- Passes the drive from a small motor to the disc shaft of a drone's seed spreader.
- Heights are from the lower face of its bearing, a sealed 626 (6 × 19 × 6 mm), which stands on a fixed axle.
- The axle screw's head is 10 mm across and sits on the inner ring, from height 6 to 10.5.
- On one side, 76.5 mm away, is an acetal wheel with 85 teeth. Opposite, 42.5 mm away, is a steel pinion with 17. Both are module 1, with teeth from −1 to 7.
- The wheel turns at 800 rpm and takes 2.7 N m at peak.
- The case's floor is at −6 and its roof at 15.8.
- Dry running, but the air is humid.
- 1,000 a year.

The two distances leave only one tooth count, 68. Nylon suits the place: it runs dry between steel and acetal and is quiet.

Both neighbours push the idler the same way, so at peak the bearing takes 2 × 64 = 128 N. I centre it under the teeth, and the gear has no tendency to tip. A shoulder above the outer ring lets the gear hang on it, and a 16 mm opening there clears the axle's head.

Nylon takes up water and swells, by about 0.5% here. The teeth are therefore moulded at module 0.995. The bearing's seat is bored to 18.83 mm, which still leaves 0.08 mm of grip on the 19 mm ring once it has swollen. Boring also removes the draft that the mould needs.

The web is 2.8 mm thick, and the hub leaves 2.6 mm of wall round the bearing.

CAD program (build123d, mm):

```python
"""Idler. The lower face of its bearing, which lies on a 1 mm washer, is at z = 223."""

import functools
import math
from build123d import *

DRAFT = 0.6
TIGHT = 0.08  # interference of a press fit in plastics
LEAD_IN = 0.5  # chamfer at the mouth of a fit
GEAR_MODULE = 1
IDLER_TEETH = 68
GEAR_Z = (222, 230)
IDLER_BEARING, IDLER_SEAT_Z, IDLER_WASHER_T, IDLER_HUB_D, IDLER_SHOULDER = (6, 19, 6), 222, 1, 24, (16, 2)  # sealed 626, in the middle of the teeth
NYLON_SWELL = 0.005
ADD = Mode.ADD
CUT = Mode.SUBTRACT
UP, DOWN = (0, 0, 1), (0, 0, -1)
piece = functools.cache


def tan(degrees):
    return math.tan(math.radians(degrees))


def polar(radius, degrees):
    return radius * math.cos(math.radians(degrees)), radius * math.sin(math.radians(degrees))


def anticlockwise(points):
    area = sum(a[0] * b[1] - a[1] * b[0] for a, b in zip(points, [*points[1:], points[0]]))
    return list(points) if area > 0 else list(points)[::-1]


def inset(points, by):
    """The polygon with each side moved inward."""
    ring, moved = [Vector(*p) for p in anticlockwise(points)], []
    for before, here, after in zip([ring[-1], *ring], ring, [*ring[1:], ring[0]]):
        m, n = (Vector(UP).cross(side.normalized()) for side in (here - before, after - here))
        moved.append(tuple(here + (m + n) * (by / (1 + m.dot(n))))[:2])
    return moved


def drafted(outline, start, end, draft):
    """A prism from z = start to z = end that narrows as it goes; outline is a polygon or a sketch."""
    high = abs(end - start)
    if isinstance(outline, list):
        near = [(*p, start) for p in anticlockwise(outline)]
        far = [(*p, end) for p in inset(outline, high * tan(draft))]
        sides = [(near[k - 1], near[k], far[k], far[k - 1]) for k in range(len(near))]
        return Solid(Shell([Face(Wire.make_polygon(corners)) for corners in (near, far, *sides)])).fix()
    face = outline.face() if end > start else outline.face().mirror(Plane.XZ)
    face = face if face.normal_at().Z > 0 else -face
    solid = Solid.extrude_taper(face, (0, 0, high), draft) if draft else Solid.extrude(face, (0, 0, high))
    return Location((0, 0, start), (0 if end > start else 180, 0, 0)) * solid


def pad(outline, start, end, draft=0.0, mode=ADD, on=Plane.XY):
    """Extrudes an outline along the normal of a plane, with draft."""
    add(on * drafted(outline, start, end, draft), mode=mode)


def pegs(places, d, start, end, draft=0.0, mode=ADD, on=Plane.XY):
    """Round bosses or cored holes, d across at start."""
    high, way = abs(end - start), UP if end > start else DOWN
    planes = [Plane((*at, start), z_dir=way) for at in places]
    add([on * (Solid.make_cone(d / 2, d / 2 - high * tan(draft), high, p) if draft else Solid.make_cylinder(d / 2, high, p)) for p in planes], mode=mode)


def holes(places, d, start, end, on=Plane.XY):
    pegs(places, d, start, end, mode=CUT, on=on)


def countersink(at, way, d):
    """The lead-in of a hole that enters at a place, along way."""
    return Solid.make_cone(d / 2 + LEAD_IN + 1, d / 2 - 0.5, LEAD_IN + 1.5, Plane(at, z_dir=way).offset(-1))


def toothed(module, teeth, first=0, last=None, backlash=0.15):
    """An involute spur gear with a tooth on +X; first to last gives a toothed sector on a plain rim."""
    pitch_r, step = module * teeth / 2, 360 / teeth
    base_r, tip_r, root_r = pitch_r * math.cos(math.radians(20)), pitch_r + module, pitch_r - 1.25 * module
    involute = lambda r: math.degrees(math.sqrt(max(r * r / base_r ** 2 - 1, 0)) - math.acos(min(base_r / r, 1)))
    half = lambda r: step / 4 - math.degrees(backlash * module / 4 / pitch_r) + involute(pitch_r) - involute(r)
    low_r, last = max(base_r, root_r), teeth - 1 if last is None else last
    with BuildSketch() as gear:
        with BuildLine():
            for k in range(first, last + 1):
                middle, following = k * step, (k + 1 if k < last else first + teeth) * step
                for way in (-1, 1):
                    ThreePointArc(*[polar(r, middle + way * half(r)) for r in (low_r, pitch_r, tip_r)])
                    if low_r > root_r:
                        Line(polar(root_r, middle + way * half(low_r)), polar(low_r, middle + way * half(low_r)))
                Line(polar(tip_r, middle - half(tip_r)), polar(tip_r, middle + half(tip_r)))
                ThreePointArc(polar(root_r, middle + half(low_r)), polar(root_r, (middle + following) / 2), polar(root_r, following - half(low_r)))
        make_face()
    return gear.sketch


def moulded_seat(d, mouth, shoulder, bored):
    """A bearing's seat is moulded small and with draft, and bored to size."""
    pegs([(0, 0)], d - (0 if bored else 0.5), mouth, shoulder, 0 if bored else DRAFT, CUT)


def moulded_gear(teeth, hub_d, hub_z, module=GEAR_MODULE):
    """A rim, a thin web and a hub."""
    rim_d, (low, high) = module * (teeth - 2.5) - 5, GEAR_Z
    pad(toothed(module, teeth), low, high)
    pegs([(0, 0)], rim_d, low, low + 2.6, 5, CUT)
    pegs([(0, 0)], rim_d, high, high - 2.6, 5, CUT)
    for z in hub_z:
        pegs([(0, 0)], hub_d, (low + high) / 2, z, 1)


IDLER_BEARING_Z = IDLER_SEAT_Z + IDLER_WASHER_T
IDLER_SHOULDER_Z, IDLER_SEAT_D = IDLER_BEARING_Z + IDLER_BEARING[2], IDLER_BEARING[1] * (1 - NYLON_SWELL) - TIGHT


@piece
def make_idler(bored=True):
    """It hangs by a shoulder on its bearing's outer ring. Drawn dry, as moulded; it swells to size outdoors, and still grips the ring."""
    top = IDLER_SHOULDER_Z + IDLER_SHOULDER[1]
    with BuildPart() as idler:
        moulded_gear(IDLER_TEETH, IDLER_HUB_D, (GEAR_Z[0], top), GEAR_MODULE * (1 - NYLON_SWELL))
        moulded_seat(IDLER_SEAT_D, GEAR_Z[0], IDLER_SHOULDER_Z, bored)
        holes([(0, 0)], IDLER_SHOULDER[0], IDLER_SHOULDER_Z, top)
        add(countersink((0, 0, GEAR_Z[0]), UP, IDLER_SEAT_D), mode=CUT)
    return idler.part


result = make_idler()
```
